An operator sets the speed of a grinder's oil-driven chuck with a knob that swings 115° from shut to full. This part is the rotary valve member behind the knob, in a 30 mm honed bore. Depths count from the valve block's front face. A recess 35 mm across is 4 mm deep. Oil at up to 105 bar enters from below through an 8 mm port at 78 mm and leaves for the motor through another, also from below, at 102 mm. An 8.8 mm return gallery opens into the bore at 122 mm. A 6 mm plate with a 16.5 mm hole covers the front, and the knob beyond it has a 15.97 mm bore, 18.5 mm deep. Full flow is 17 l/min at a constant drop of 22 bar. The front seal must not see supply pressure, and the setting must stay put. Yearly need: 60.

Fine control over 115° calls for an opening that grows slowly, so I meter with a groove that gets deeper round the land. It is 4 mm wide and runs out from 1.9 mm to nothing over 125°. Fully open it is about 1.6 mm deep at the port's edge. That gives 6.4 mm² x 44 m/s = 17 l/min at 22 bar.

A 17 mm neck takes in the supply, and a slot carries it to the groove. Slot and groove are repeated on the opposite side, so that their pressure doesn't push the spool aside. Leakage toward the front is caught in a ring groove and drains through a 4 mm cross hole and a 7 mm bore to the return. The O-ring ahead of it sees only return pressure, and its drag holds the setting.

A 34 mm collar in the recess keeps the spool in, and the 16 mm stem is a press fit in the knob. The steel is turned, slotted, case-hardened and ground to 29.96 mm.

The part in OpenSCAD (millimetres):

```openscad
// Chuck throttle, drawn fully open.
// z = 0 is the outer face of the plate, 6 mm in front of the valve block's face; z points to the knob, and y down to the ports.

$fn = 96;
eps = 0.01;

PLAY = 0.04;
ROOT_R = 0.6;  // in the turned inside corners of hardened pieces
MILLED_R = 0.5;  // in the milled ones
UNDERCUT = 3;  // off the diameter where a ground seat meets its shoulder
BED_FRONT = 390;
SPOOL_D = 30;
STEM_D = 16;
COLLAR_D = 34;
COLLAR_T = 4;
SPOOL_END_Y = 272;
PORT_Y = 288;
PRESSURE_Y = 312;
EXHAUST_Y = 330;
LEAK_Y = 335;
RETAINER_FACE = BED_FRONT + 6;
SPOOL_SEAL_Y = EXHAUST_Y + 20;
STEM = 18;  // beyond the retainer's face
EDGE = 1;  // chamfer at both ends
CORD = 2.5;  // of the O-ring
BORE_D = 7;
CROSS_D = 4;

PILOT_SLOT_W = 6;
PORT_W = 4;
SLOTS = [PORT_Y - 6, PRESSURE_Y];
FEED_SLOT_TURNS = [59, 239];
FEED_SLOT_DEPTH = 3.5;
GROOVE_ARC = 125;
GROOVE_THROW = 1.2;

function polar(r, angle) = r * [cos(angle), sin(angle)];
function around(middle, width) = [middle - width / 2, middle + width / 2];

// The half section of a turned groove, with rounded corners at its floor.
module recess(floor_d, mouth_r, z) {
    r = floor_d / 2;
    hull() {
        for (at = [z[0] + ROOT_R, z[1] - ROOT_R])
            translate([r + ROOT_R, at]) circle(ROOT_R, $fn = 16);
        translate([r + ROOT_R, z[0]]) square([mouth_r - r - ROOT_R, z[1] - z[0]]);
    }
}

// The groove for an O-ring that seals on diameter d.
module seal_groove(d, cord, z) {
    recess(d - 1.7 * cord, d / 2 + 0.1, around(z, 1.34 * cord));
}

// The half section of a drilling up from the spool's end, with the drill's point.
module drilled(d, end) {
    tip = end + d / 2 / tan(59);
    polygon([[-eps, SPOOL_END_Y - eps], [d / 2, SPOOL_END_Y - eps],
             [d / 2, end], [0, tip], [-eps, tip]]);
}

// A collar under the knob plate keeps it in; the return gallery opens behind its end and the supply port at its neck.
// A groove and a bore keep the pump's pressure from its seal.
module rotary_spool() {
    land = (SPOOL_D - PLAY) / 2;
    mouth = SPOOL_D / 2 + 0.1;
    collar = [BED_FRONT - COLLAR_T + 0.1, BED_FRONT - 0.1];
    end = RETAINER_FACE + STEM;
    difference() {
        rotate_extrude() difference() {
            polygon([
                [0, SPOOL_END_Y],
                [land - EDGE, SPOOL_END_Y], [land, SPOOL_END_Y + EDGE],
                [land, collar[0]], [COLLAR_D / 2, collar[0]],
                [COLLAR_D / 2, collar[1]], [STEM_D / 2, collar[1]],
                [STEM_D / 2, end - EDGE], [STEM_D / 2 - EDGE, end],
                [0, end]
            ]);
            recess(17, mouth, around(PRESSURE_Y, 14));
            recess(24, mouth, around(LEAK_Y, 7));
            recess(SPOOL_D - 3, mouth, [BED_FRONT - COLLAR_T - 3, collar[0]]);
            recess(STEM_D - UNDERCUT, STEM_D / 2 + 2, [collar[1], BED_FRONT + 3]);
            seal_groove(SPOOL_D, CORD, SPOOL_SEAL_Y);
            drilled(BORE_D, LEAK_Y + 3);
        }
        translate([0, 0, LEAK_Y]) rotate([0, 90, 0])
            cylinder(d = CROSS_D, h = SPOOL_D, center = true);
    }
}

// A slot along the land, milled from +x, with a rounded edge round its floor.
module feed_slot() {
    r = PILOT_SLOT_W / 2 - 0.01;
    h = SPOOL_D / 2 + FEED_SLOT_DEPTH;
    hull()
        for (y = [r - PILOT_SLOT_W / 2, PILOT_SLOT_W / 2 - r], z = [SLOTS[0] + r, SLOTS[1] - r])
            translate([SPOOL_D / 2 - FEED_SLOT_DEPTH, y, z]) rotate([0, 90, 0])
                rotate_extrude() hull() {
                    square([r - MILLED_R, h]);
                    translate([r - MILLED_R, MILLED_R]) circle(MILLED_R, $fn = 16);
                    translate([0, MILLED_R]) square([r, h - MILLED_R]);
                }
}

// From each of two opposite slots an eccentric groove runs out round the land; its depth at the port's edge sets the flow.
module metering_grooves() {
    for (turn = FEED_SLOT_TURNS) rotate([0, 0, turn]) {
        feed_slot();
        translate([0, 0, PORT_Y - PORT_W / 2]) linear_extrude(PORT_W) difference() {
            polygon([[0, 0], for (a = [0, GROOVE_ARC / 2, GROOVE_ARC]) polar(SPOOL_D, a)]);
            translate(polar(GROOVE_THROW, GROOVE_ARC)) circle(SPOOL_D / 2 - GROOVE_THROW);
        }
    }
}

// the sizes along the spool count toward the knob, with the valve block's front face at 390
translate([0, 0, -RETAINER_FACE]) difference() {
    rotary_spool();
    metering_grooves();
}
```
